The hood covers a coffee machine's water path and reaches forward over the pot. It must lift off for service, with no fixings on top. Datum: column's front x = 0 (rear positive), centre y = 0, column's top z = 0.

- Column top: 204 wide, 194 deep, with headed washers at (12, ±93), (178, ±93): neck 6 across and 1 high, head 10
- Also on it, out to y = ±98.5: rivets and tank ears between x = 37 and 127
- Fascia: 208 wide, 83 high, meets the hood at x = -174; its screws at (-161, ±72) from below
- Filter carrier: plate riveted to the column's front, its top at z = 0 under the hood; the fascia's screws pass up through it
- Funnel: bowl 120 across through the top at (-104, 0); 2.9 mm screws at y = ±71
- Rear: clip nuts at y = ±93, z = -12, faces at x = 194.5; the panel below starts at z = -22.5
- 100 N down at x = -118
- Steam, spills, wiping
- 3,000 a year

I make it an inverted channel, 208 × 83, in 0.91 mm 304 stainless, laser-cut and folded. Its side walls alone have 2,090 mm³ of section modulus. The hand's 12 N·m at the column's front edge gives 6 MPa.

The bottom flanges turn inwards and rest on the column. Each has two keyholes: an 11.6 mm hole that passes the washer's head, then a 7.2 mm slot running 10 mm. The hood is lowered 10 mm too far back and pushed forward to lock. The rear washers then hold down about 35 N each when someone leans on the front.

Between x = 25 and 130 the flanges are cut back to y = ±99, which clears rivets and tank ears in both positions.

Behind, the top folds down into a tongue ending at z = -22, and two screws there stop the slide. The fascia's two screws also tie the hood to the filter carrier, so all four come out before the hood slides back and lifts off. The funnel's opening is 121 mm, half a millimetre clear of the bowl.

The part in FreeCAD (millimetres):

```python
"""Hood."""

import math

import FreeCAD as App
import Part
from FreeCAD import Vector

T, R = 0.91, 1  # housing sheet: thickness, inside radius
BEND = T + R
M4_CLEAR = 4.5
ST35_CLEAR = 4.2
ST29_CLEAR = 3.4
CLIP_T = 0.5
COL_D = 194
HOOD_W, HOOD_H, HOOD_X = 208, 83, -174
FLANGE_Y, FIX_Y = 86, 93  # inner edge of all flanges, and the line of their holes
REAR_X = COL_D + CLIP_T
REAR_W = 198
TONGUE_H = 22
TONGUE_SCREWS = [(y, -12) for y in (FIX_Y, -FIX_Y)]
WASHERS = [(x, y) for x in (12, 178) for y in (FIX_Y, -FIX_Y)]
KEYHOLE_D, KEYHOLE_W = 11.6, 7.2
HOOD_SHIFT, HOOD_NOTCH = 10, (25, 130)  # the hood locks by sliding forward; its flanges clear rivets and tank
LUG_X = -161
LUG_W = 16
LUG_YS = (72, -72)
BOWL_X = -104
BOWL_R = 60
FUNNEL_SCREWS = [(BOWL_X, y) for y in (71, -71)]
EAR_END = 5.5

X, Y, Z = Vector(1, 0, 0), Vector(0, 1, 0), Vector(0, 0, 1)


def span(x0, x1, y0, y1, z0, z1):
    return Part.makeBox(x1 - x0, y1 - y0, z1 - z0, Vector(x0, y0, z0))


def rounded(box, axis, radius):
    edges = [e for e in box.Edges if abs(e.tangentAt(e.FirstParameter).dot(axis)) > 0.99]
    return box.makeFillet(radius, edges)


w, back = HOOD_W / 2, REAR_X + T
end = back - BEND - 0.5

# top, sides and flanges: a rounded tube, open between the flanges
inside = rounded(span(HOOD_X, end, T - w, w - T, T, HOOD_H - T), X, R)
body = rounded(span(HOOD_X, end, -w, w, 0, HOOD_H), X, BEND)
body = body.cut(inside).cut(span(HOOD_X, end, -FLANGE_Y, FLANGE_Y, 0, T))

side = span(COL_D - 5, back, w - T, w, BEND + 0.5, HOOD_H - BEND - 0.5)
tab = span(LUG_X - LUG_W / 2, LUG_X + LUG_W / 2, LUG_YS[0] - LUG_W / 2, FLANGE_Y, 0, T)  # tab for the fascia's screw
for piece in (side, tab):
    body = body.fuse(piece).fuse(piece.mirror(Vector(0, 0, 0), Y))

# rear wall with its tongue
bend_x, bend_z = back - BEND, HOOD_H - BEND
diagonal = math.sqrt(0.5)
p1, p2, p3, p4, p5, p6, p7, p8, outer_mid, inner_mid = [
    Vector(x, -REAR_W / 2, z)
    for x, z in (
        (back, -TONGUE_H),
        (back, bend_z),
        (bend_x, HOOD_H),
        (COL_D - 5, HOOD_H),
        (COL_D - 5, HOOD_H - T),
        (bend_x, HOOD_H - T),
        (REAR_X, bend_z),
        (REAR_X, -TONGUE_H),
        (bend_x + BEND * diagonal, bend_z + BEND * diagonal),
        (bend_x + R * diagonal, bend_z + R * diagonal),
    )
]
profile = [
    Part.LineSegment(p1, p2),
    Part.Arc(p2, outer_mid, p3),
    Part.LineSegment(p3, p4),
    Part.LineSegment(p4, p5),
    Part.LineSegment(p5, p6),
    Part.Arc(p6, inner_mid, p7),
    Part.LineSegment(p7, p8),
    Part.LineSegment(p8, p1),
]
rear = Part.Face(Part.Wire([s.toShape() for s in profile])).extrude(Vector(0, REAR_W, 0))
body = body.fuse(rear).fuse(span(REAR_X, back, T + 0.3 - w, w - T - 0.3, 0, HOOD_H - BEND - 1))
body = body.removeSplitter()

# keyholes and notches in the flanges
for x, y in WASHERS:
    keyhole = Part.makeCylinder(KEYHOLE_D / 2, T, Vector(x - HOOD_SHIFT, y, 0))
    slot = span(x - HOOD_SHIFT, x, y - KEYHOLE_W / 2, y + KEYHOLE_W / 2, 0, T)
    slot_end = Part.makeCylinder(KEYHOLE_W / 2, T, Vector(x, y, 0))
    body = body.cut(keyhole.fuse(slot).fuse(slot_end).removeSplitter())
notch_y = FIX_Y + EAR_END + 0.5
notch = rounded(span(*HOOD_NOTCH, -notch_y, notch_y, 0, T), Z, 3)
body = body.cut(notch)

holes = [Part.makeCylinder(M4_CLEAR / 2, 2 * BEND, Vector(LUG_X, y, -BEND)) for y in LUG_YS]
holes.append(Part.makeCylinder(BOWL_R + 0.5, 2 * BEND, Vector(BOWL_X, 0, HOOD_H - BEND)))
holes += [Part.makeCylinder(ST29_CLEAR / 2, 2 * BEND, Vector(x, y, HOOD_H - BEND)) for x, y in FUNNEL_SCREWS]
holes += [Part.makeCylinder(ST35_CLEAR / 2, 2 * BEND, Vector(back - BEND, y, z), X) for y, z in TONGUE_SCREWS]
for hole in holes:
    body = body.cut(hole)

result = body.removeSplitter()
Part.show(result)
```
